Beside the gooseneck of a snow-sweeper trailer a gap between two upright steel plates must be roofed, so that slush runs off and does not pack inside. Measured from the trailer's centreline and from the underside of its main beam, the gooseneck's outer face stands 200 mm out and rises to the beam, while the outer plate, 6 mm thick, has its outer face at 330 mm and its top edge 100 mm below the beam. The rearmost 940 mm is to be covered, a fitter may step on it, and there is one gap on each side of 40 trailers a year.

A single bent strip can roof the gap and cap the outer plate's edge. It carries no frame load, so mild steel S235 is enough. I laser-cut it and give it one bend, well within the brake's length at 940 mm.

From the gooseneck, 8 mm under the beam, it falls 82 mm over 130 mm, a slope of 32° that sheds slush outward. Then it turns straight down and laps the outer plate's face by 40 mm. The lap hides the cut edge and gives the weld some room for error in height.

The sheet is 6 mm thick. A 1 kN step on 200 mm of its length, across the 154 mm slope, bends it with 32 MPa. The inside radius is 8 mm.

CAD program (build123d, mm):

```python
"""Goose shoulder."""

import math
from functools import cache
from build123d import *

def sin(angle):
    return math.sin(math.radians(angle))


def cos(angle):
    return math.cos(math.radians(angle))


def row(count, pitch, centre=0):
    return [centre + (k - (count - 1) / 2) * pitch for k in range(count)]


BEND_R = {2: 3, 3: 4, 4: 6, 6: 8}  # inside radius on the brake, by thickness
BEAM_Z = (2170, 2620)
RAIL_Y = (200, 400)
GOOSE_Y = 330
GOOSE_SHOULDER = 2070


def wire(points, radii, closed):
    """Straights from point to point, with a tangent arc at each corner that has a radius."""
    turns = []
    for k, (p, r) in enumerate(zip(points, radii)):
        if not r or not closed and k in (0, len(points) - 1):
            turns.append((p, None, p))
            continue
        a, b = (points[k - 1] - p).normalized(), (points[(k + 1) % len(points)] - p).normalized()
        half = a.get_angle(b) / 2
        reach = r * cos(half) / sin(half)
        turns.append((p + a * reach, p + (a + b).normalized() * (r / sin(half) - r), p + b * reach))
    edges = []
    for k, (start, middle, end) in enumerate(turns):
        if middle is not None:
            edges.append(Edge.make_three_point_arc(start, middle, end))
        if closed or k < len(turns) - 1:
            onward = turns[(k + 1) % len(turns)][0]
            if (onward - end).length > 1e-4:
                edges.append(Edge.make_line(end, onward))
    return Wire(edges)


def contour(corners):
    return wire([Vector(c[0], c[1]) for c in corners], [c[2] if len(c) > 2 else 0 for c in corners], True)


def station(axis, span):
    """The sketch plane from which an extrusion covers the span."""
    return Plane.XZ.offset(-max(span)) if axis == "y" else {"x": Plane.YZ, "z": Plane.XY}[axis].offset(min(span))


def prism(axis, span, wires, mode, at):
    plane = Plane(at * station(axis, span).location)
    extrude([plane * Face(w) for w in wires], abs(span[1] - span[0]), dir=plane.z_dir, mode=mode)


def slab(axis, span, *outlines, mode=Mode.ADD, at=Location()):
    prism(axis, span, [contour(o) for o in outlines], mode, at)


def shifted(path, by, t=0):
    """The path moved to its left. Its radii are the inside ones of a sheet that lies between 0 and t to the left."""
    ways = [(Vector(b[0], b[1]) - Vector(a[0], a[1])).normalized() for a, b in zip(path, path[1:])]
    out = []
    for corner, a, b in zip(path, [ways[0], *ways], [*ways, ways[-1]]):
        mitre = Vector(-a.Y - b.Y, a.X + b.X) * (by / (1 + a.dot(b)))
        r = corner[2] + (t - by if a.cross(b).Z > 0 else by) if len(corner) > 2 else 0
        out.append((corner[0] + mitre.X, corner[1] + mitre.Y, r))
    return out


def folded(axis, span, t, path, mode=Mode.ADD, at=Location()):
    """Bent or rolled sheet, which lies to the left of the path."""
    slab(axis, span, shifted(path, 0, t) + shifted(path, t, t)[::-1], mode=mode, at=at)


@cache
def make_goose_shoulder():
    """Laps the outer plate's top edge and slopes in to the gooseneck. z runs up from the pavement, and the beam's underside lies at 2170."""
    with BuildPart() as p:
        folded("x", row(2, 940), 6, [(RAIL_Y[0], BEAM_Z[0] - 8), (GOOSE_Y, GOOSE_SHOULDER + 10, BEND_R[6]), (GOOSE_Y, GOOSE_SHOULDER - 40)])
    return p.part


result = make_goose_shoulder()
```
